- Carries 30 A from a clamped wire, or 20 A from a push-on connector, to one end cap of a cartridge fuse.
- Datum, in mm: the clamp screw's axis, at the plastic deck it rests on.
- Wire clamp: M5 screw with a 10 square plate above; a 10 square steel flange below, flush with the deck. The screw head's top is 6.5 up.
- Fuse cap: 10.3 diameter, centred 15.8 along and 10 up, pressed in from above at no more than 50 N. Each side needs at least 20 N of contact force.
- Below the cap's centre, the deck has a hole for a 3.5 screw with a 6.1 head.
- Connector: for a 6.35 x 0.8 tab, pushed on from above, pulled off with 80 N.
- Deck ribs stand 5.2 either side of the axis, with 7.0 gaps between them; walls at 8.3. Two fuse stops, 6.7 to 10.5 along, leave 7.2 between them.
- Our press cannot coin. 200,000 a year.

Making everything from one strip leaves no joint between wire and fuse. The connector fixes the thickness at 0.8 mm, and the cap needs a spring, so I use tinned phosphor bronze in a spring temper, formed in a progressive die.

The clip's seat is 9.75 mm wide when free. The cap pushes each 8.5 mm wide leg out 0.28 mm; at about 100 N/mm that gives 27 N. Flared lips guide the cap into an 8.5 mm throat, where root stress peaks near 550 MPa. Insertion force is to be tested. The waist below is 7.15 mm wide, so the hold-down screw's head passes.

The strap is 7 mm wide, to pass between the fuse stops, and 4.3 mm² remains at its bend reliefs. The wire seat is 10.2 mm square, to lie between the ribs. The tab rises through a gap in them, its flat face 0.6 mm clear of the clamp plate, with 8.2 mm free above the screw head. The tightest bends have a 1.6 mm inside radius, twice the thickness. Without coining, the tab's tip is only rounded by tumbling. A lead-in bevel, 0.15 mm deep over 1.1 mm on each face, is more than tumbling can make, so the tip keeps the full 0.8 mm, with its edges rounded by about 0.1 mm. That is a blunter start for the connector, which must be tried on such a tip before the die is ordered.

CAD program (FreeCAD, mm):

```python
"""Line terminal. Fuse clip, strap, wire seat and tab in one piece, so that the current crosses no joint. The origin lies under the terminal screw."""

import math

import FreeCAD as App
import Part
from FreeCAD import Vector

WIDTH = 20
STRIP, BEND_R, CUT_R, TIE_W, TIE_NICK = 0.8, 1.6, 0.4, 3.8, 0.2
CLIP_Y = 14.3
CLIP_L = 8.5
CLIP_FLOOR = 6.2
CAP_D = 10.3
LEAN, WRAP, LAND, LIP_R, FLARE = 28, 25, 1.4, 1, 24
OVERHANG = 15
TERMINAL_Y, TERMINAL_W, TAB_X, TAB_H = 30.1, 10.2, 5.6, 14.7
TAB_W, TAB_HOLE, TAB_HOLE_DOWN, TAB_CORNER, TIP_R = 6.35, 1.7, 4.6, 1.1, 0.1  # UL 310 tab 6.35 x 0.8
STRAP_W, STRAP_R, NOTCH_W, CLIP_HOLE, TERMINAL_HOLE = 7, 1, 0.8, 3.7, 5.3
SPAN = TERMINAL_Y - CLIP_Y
LEG = [(90 + LEAN, BEND_R), (-LEAN - WRAP, BEND_R), (WRAP + OVERHANG, CAP_D / 2), (-OVERHANG - FLARE, BEND_R)]  # root, waist, seat, throat
SIDES = (-1, 1)


def polar(radius, angle):
    return Vector(radius * math.cos(math.radians(angle)), radius * math.sin(math.radians(angle)))


def arc(centre, radius, start, end):
    """Start, middle and end point of an arc in XY."""
    return [centre + polar(radius, a) for a in (start, (start + end) / 2, end)]


def outline(runs):
    """Face whose border joins corners (one point) and arcs (three points) with straight lines."""
    edges = []
    for run, following in zip(runs, runs[1:] + runs[:1]):
        if len(run) == 3:
            edges.append(Part.Arc(*run).toShape())
        edges.append(Part.LineSegment(run[-1], following[0]).toShape())
    return Part.Face(Part.Wire(edges))


def upright(shape, y):
    """Stand a shape drawn in XY on the XZ plane, its thickness running from y towards -y."""
    return shape.rotated(Vector(0, 0, 0), Vector(1, 0, 0), 90).translated(Vector(0, y, 0))


root, back = BEND_R - TAB_X, CLIP_L / 2 - SPAN

# Clip, whose free seat is 0.55 narrower than the fuse's cap
inner, outer = [], []
point, heading = Vector(CLIP_FLOOR / 2, STRIP / 2), 0
for angle, radius in LEG:
    side = math.copysign(90, angle)
    centre = point + polar(radius + STRIP / 2, heading + side)
    start, end = heading - side, heading + angle - side
    near, far = (inner, outer) if angle > 0 else (outer, inner)
    near.append(arc(centre, radius, start, end))
    far.append(arc(centre, radius + STRIP, start, end))
    heading += angle
    point = centre + polar(radius + STRIP / 2, end) + polar(LAND, heading)
inner.append([point + polar(STRIP / 2, heading + 90)])
outer.append([point + polar(STRIP / 2, heading - 90)])
leg = outline(inner + [run[::-1] for run in reversed(outer)]).extrude(Vector(0, 0, CLIP_L))
lip = [e for e in leg.Edges if abs(e.CenterOfMass.y - point.y) < 0.01]
leg = leg.makeFillet(LIP_R, lip)
other_leg = leg.mirror(Vector(0, 0, 0), Vector(1, 0, 0))
legs = [upright(leg, back), upright(other_leg, back)]

# Strap, clip floor and wire seat
edge = TERMINAL_W / 2
corner = edge - CUT_R
neck = STRAP_W / 2 + STRAP_R
relief_y = (TAB_W + NOTCH_W) / 2
plan = outline([
    arc(Vector(corner, corner), CUT_R, 0, 90),
    arc(Vector(-corner, corner), CUT_R, 90, 180),
    [Vector(-edge, relief_y + NOTCH_W / 2)],
    arc(Vector(root, relief_y), NOTCH_W / 2, 90, -90),  # bend reliefs
    arc(Vector(root, -relief_y), NOTCH_W / 2, 90, -90),
    [Vector(-edge, -relief_y - NOTCH_W / 2)],
    arc(Vector(-corner, -corner), CUT_R, 180, 270),
    arc(Vector(-neck, -edge - STRAP_R), STRAP_R, 90, 0),
    [Vector(-STRAP_W / 2, back + NOTCH_W)],
    arc(Vector(-CLIP_FLOOR / 2, back + NOTCH_W / 2), NOTCH_W / 2, 90, -90),
    [Vector(-CLIP_FLOOR / 2, back - CLIP_L)],
    [Vector(CLIP_FLOOR / 2, back - CLIP_L)],
    arc(Vector(CLIP_FLOOR / 2, back + NOTCH_W / 2), NOTCH_W / 2, 270, 90),
    [Vector(STRAP_W / 2, back + NOTCH_W)],
    arc(Vector(neck, -edge - STRAP_R), STRAP_R, 180, 90),
    arc(Vector(corner, -corner), CUT_R, 270, 360),
])
strap = plan.extrude(Vector(0, 0, STRIP))
for y, d in ((0, TERMINAL_HOLE), (-SPAN, CLIP_HOLE)):
    strap = strap.cut(Part.makeCylinder(d / 2, 2 * STRIP, Vector(0, y, -STRIP / 2)))
# where it was cut from the carrier
strap = strap.cut(Part.makeBox(TIE_W, 2 * TIE_NICK, 2 * STRIP, Vector(-TIE_W / 2, back - CLIP_L - TIE_NICK, -STRIP / 2)))

# Quick-connect tab
centre = Vector(root, BEND_R + STRIP)
tab = outline([
    arc(centre, BEND_R + STRIP, 270, 180),
    arc(Vector(-TAB_X - STRIP + TIP_R, TAB_H - TIP_R), TIP_R, 180, 90),  # no bevel: this press has no coining station, and tumbling only rounds the tip
    arc(Vector(-TAB_X - TIP_R, TAB_H - TIP_R), TIP_R, 90, 0),
    arc(centre, BEND_R, 180, 270),
]).extrude(Vector(0, 0, TAB_W))
tab = upright(tab, TAB_W / 2)
tab = tab.cut(Part.makeCylinder(TAB_HOLE / 2, WIDTH, Vector(-WIDTH, 0, TAB_H - TAB_HOLE_DOWN), Vector(1, 0, 0)))
for s in SIDES:
    y = s * TAB_W / 2
    diamond = Part.makePolygon([
        Vector(-WIDTH, y + TAB_CORNER, TAB_H),
        Vector(-WIDTH, y, TAB_H + TAB_CORNER),
        Vector(-WIDTH, y - TAB_CORNER, TAB_H),
        Vector(-WIDTH, y, TAB_H - TAB_CORNER),
        Vector(-WIDTH, y + TAB_CORNER, TAB_H),
    ])
    tab = tab.cut(Part.Face(diamond).extrude(Vector(WIDTH, 0, 0)))

result = strap.multiFuse(legs + [tab]).removeSplitter()
Part.show(result)
```
